Tools of a folding knife turn on this pin, and it ties the two sides of the handle together; each knife has two, so 200,000 a year are needed. Measured from the lower cover's outer face, it passes through 2 mm of aluminium, 10.73 mm of steel tools and liners and another 2 mm of aluminium, all with 4.0 mm holes, and at each end an M2.5 screw reaches 4 mm in from the cover's outer face. It must not turn while the screws are driven, the upper screw must be able to close up a stack that comes out slightly thin, the tools must swing freely on it in the wet, and a tool next to the upper cover can push on it sideways with 680 N.

Small, round and threaded at both ends, it is a bar-turning job in stainless 303, which cuts freely and stands the wet.

The body is 3.94 mm, 0.06 mm under the holes, so tools swing freely. A foot 1.8 mm long is knurled to 4.08 mm and pressed into the lower cover, which keeps the post from turning. The length is 14.33 mm against 14.73 mm over the covers. The 0.4 mm gap lies under the upper screw, so it can draw the cover down onto a thin stack.

A 2.05 mm bore runs right through and is tapped M2.5 for 5.5 mm at each end, deeper than the screws reach. That leaves a 0.72 mm wall and 7.3 mm² of section: 680 / 7.3 = 93 MPa in shear. Both ends have a 0.2 mm lead-in, for the press and for threading the layers on.

The part in FreeCAD (millimetres):

```python
"""Post. The origin is at its mid-length, knurled foot down: the lower cover's outer face is at z = -POST_L / 2 = -7.165."""

import FreeCAD as App
import Part
from FreeCAD import Vector

POST_HOLE = 4
PIN_PLAY = 0.06
LEAD_IN = 0.2
KNURL_D, KNURL_L, TAKE_UP = 4.08, 1.8, 0.4
SCREW_D = 2.5
SCREW_PITCH = 0.45
THREAD_L = 5.5
SCALE_T, LINER_T, TOOL_T, SHEAR_T, SIDE_PLAY = 2, 0.5, 1.6, 1, 0.06
RIDE = 0.03  # the band behind the scissors' joint on which the halves bear
SPRING_T, SHEAR_SPRING_T = TOOL_T + SIDE_PLAY, 2 * SHEAR_T + RIDE + SIDE_PLAY
LAYERS = [SPRING_T, SHEAR_SPRING_T, SPRING_T, SPRING_T, SPRING_T]
STACK = sum(LAYERS) + 4 * LINER_T
GRIP = STACK + 2 * SCALE_T
POST_L = GRIP - TAKE_UP


# Its knurled foot is pressed into the lower scale. It ends short of the upper scale's face, so that the upper screw sets the side play
bottom = Vector(0, 0, -POST_L / 2)
foot = Part.makeCylinder(KNURL_D / 2, KNURL_L, bottom)
shank = Part.makeCylinder((POST_HOLE - PIN_PLAY) / 2, POST_L - KNURL_L, bottom + Vector(0, 0, KNURL_L))
post = foot.fuse(shank)

end_edges = [e for e in post.Edges if abs(abs(e.CenterOfMass.z) - POST_L / 2) < 1e-4]
post = post.makeChamfer(LEAD_IN, end_edges)

post = post.cut(Part.makeCylinder((SCREW_D - SCREW_PITCH) / 2, POST_L, bottom))
post = post.cut(Part.makeCylinder(SCREW_D / 2, THREAD_L, Vector(0, 0, POST_L / 2 - THREAD_L)))
post = post.cut(Part.makeCylinder(SCREW_D / 2, THREAD_L, bottom))

result = post
Part.show(result)
```
